First gear of a toy car's drive, two a car, 100,000 a year. It sits on the motor's 2 mm knurled shaft and turns a nylon wheel at 3:1.

Datum is the end of the motor's bearing nose. The shaft reaches 7.7 mm beyond it, and the wheel's teeth lie from 0.4 to 3.0 mm. The wheel has 30 teeth of module 0.5, 20° pressure angle, shifted inward by 0.3 module. The centres are 10.0 mm apart, and I want some backlash.

The motor runs at up to 13,000 rpm, with 1.8 mN m in normal use and 6 mN m when a track is held. The case is closed for life, so the gear must stay put without attention. Whoever fits it shouldn't have to check which way round it goes.

At 3:1 against 30 teeth the pinion has ten. That few would be badly undercut, so I shift the teeth outward by 0.3 module. It matches the wheel's inward shift and keeps the centres at 10.0 mm. The teeth are thinned by 0.04 mm, which is this gear's half of 0.08 mm of backlash.

I mould it in acetal, which runs quietly on the nylon wheel. It is 3 mm wide and plain on both faces, so it works either way up. Set 0.3 mm off the nose, it covers the wheel's teeth completely.

The bore is 1.95 mm, a 0.05 mm press on the knurled shaft. Between bore and tooth roots there is 1.05 mm of wall to hold that press.

A stalled motor puts 6 / 2.5 = 2.4 N on the teeth. Over the wheel's 2.6 mm width that is about 6 MPa, so grip on the shaft matters more than tooth strength.

The part in FreeCAD (millimetres):

```python
"""Pinion."""

import math
import FreeCAD as App
import Part
from FreeCAD import Vector

MODULE, SHIFT, BACKLASH, PRESSURE_ANGLE = 0.5, 0.3, 0.08, 20
STAGES = ((10, 30), (10, 32), (12, 36))
SHAFT_D = 2
FACE_WIDTH = 3
PINION_GRIP = 0.05


def teeth(count, shift):
    """Involute outline of a moulded gear."""
    alpha, r = math.radians(PRESSURE_ANGLE), MODULE * count / 2
    base, tip, root = r * math.cos(alpha), r + MODULE * (0.95 + shift), r - MODULE * (1.25 - shift)
    involute = lambda a: math.tan(a) - a
    half = (MODULE * (math.pi / 2 + 2 * shift * math.tan(alpha)) - BACKLASH / 2) / (2 * r) + involute(alpha)
    start = max(base, root)
    radii = [start + (tip - start) * f for f in (0, 0.15, 0.5, 1)]
    flank = [(radius, half - involute(math.acos(base / radius))) for radius in radii]
    foot = flank[0][1]
    edges = []

    def spline(points):
        curve = Part.BSplineCurve()
        curve.interpolate(points)
        edges.append(curve.toShape())

    def line(p, q):
        edges.append(Part.LineSegment(p, q).toShape())

    for k in range(count):
        turn, step = 2 * math.pi * k / count, 2 * math.pi / count
        point = lambda radius, a: Vector(radius * math.cos(turn + a), radius * math.sin(turn + a), 0)
        if start > root:
            line(point(root, -foot), point(start, -foot))
        spline([point(radius, -a) for radius, a in flank])
        line(point(tip, -flank[-1][1]), point(tip, flank[-1][1]))
        spline([point(radius, a) for radius, a in flank])
        if start > root:
            line(point(start, foot), point(root, foot))
        line(point(root, foot), point(root, step - foot))
    return Part.Face(Part.Wire(edges))


def toothed(count, shift, z0, z1):
    outline = teeth(count, shift)
    outline.translate(Vector(0, 0, z0))
    return outline.extrude(Vector(0, 0, z1 - z0))


part = toothed(STAGES[0][0], SHIFT, 0, FACE_WIDTH)
hole = Part.makeCylinder((SHAFT_D - PINION_GRIP) / 2, FACE_WIDTH + 2, Vector(0, 0, -1))

result = part.cut(hole)
Part.show(result)
```
